A wooden grip has to spin at the end of a grinder's crank. Design the axle that carries it. Datum: the face of the crank's eye on the grip's side.

- Eye: aluminium, 13 mm across and 13 mm thick. Its hole is reamed to 6.5 mm and countersunk at 90° to 8 mm on the grip's side.
- Grip: 84 mm long with an 8.5 mm bore. Its outer end is flat to about 13 mm across. It needs 1 to 2 mm of end play.
- The hand pushes sideways with up to 80 N at the grip's middle.
- Fitted through the grip with a bench press, in one stroke and without gauging the end play. It need never come out.
- Damp and washing water.
- 100,000 a year.

Cold heading stainless 304 wire makes head, shank and tail with hardly any waste. The shank is 8 mm thick, with 0.5 mm of play in the grip.

The tail is 6.515 mm, on average 0.015 mm tight in the eye, and knurled so that it cuts its own grooves. It is 15.5 mm long and passes right through. A 45° shoulder seats in the countersink and stops the press stroke, so the 85.7 mm shank sets the end play at 1.7 mm by itself.

Bending is worst where the tail begins, 44 mm from the middle of the hand: 3.5 N m on 6.5 mm gives 131 MPa, against at least 205 MPa for 304. The low round head, 12 mm across and 2 mm high, covers the bore and bears on the grip's flat end.

The part in CadQuery (millimetres):

```python
"""Grip pin. A low round head, and a knurled tail that is pressed in until the cone of its shoulder, at the origin, seats in the eye."""

import cadquery as cq

GRIP_L = 84
GRIP_PLAY = 0.3
GRIP_GAP = 1.4
PIN_D, TAIL_D, TAIL_L, PIN_HEAD_D, PIN_HEAD_H, PIN_HEAD_R = 8, 6.5, 15.5, 12, 2, 1.5
PRESS = 0.015  # mean interference of the pin's tail, whose straight knurl cuts its own grooves
SHANK_L = GRIP_GAP + GRIP_L + GRIP_PLAY

r, tail, head = PIN_D / 2, (TAIL_D + PRESS) / 2, PIN_HEAD_D / 2
pin = (
    cq.Workplane("XZ")
    .moveTo(0, -TAIL_L)
    .lineTo(tail - 0.4, -TAIL_L)
    .lineTo(tail, 1 - TAIL_L)
    .lineTo(tail, tail - r)
    .lineTo(r, 0)
    .lineTo(r, SHANK_L - 0.3)
    .tangentArcPoint((0.3, 0.3))
    .lineTo(head - 0.3, SHANK_L)
    .tangentArcPoint((0.3, 0.3))
    .lineTo(head, SHANK_L + PIN_HEAD_H - PIN_HEAD_R)
    .tangentArcPoint((-PIN_HEAD_R, PIN_HEAD_R))
    .lineTo(0, SHANK_L + PIN_HEAD_H)
    .close()
    .revolve(360, (0, 0, 0), (0, 1, 0))
)

result = pin
```
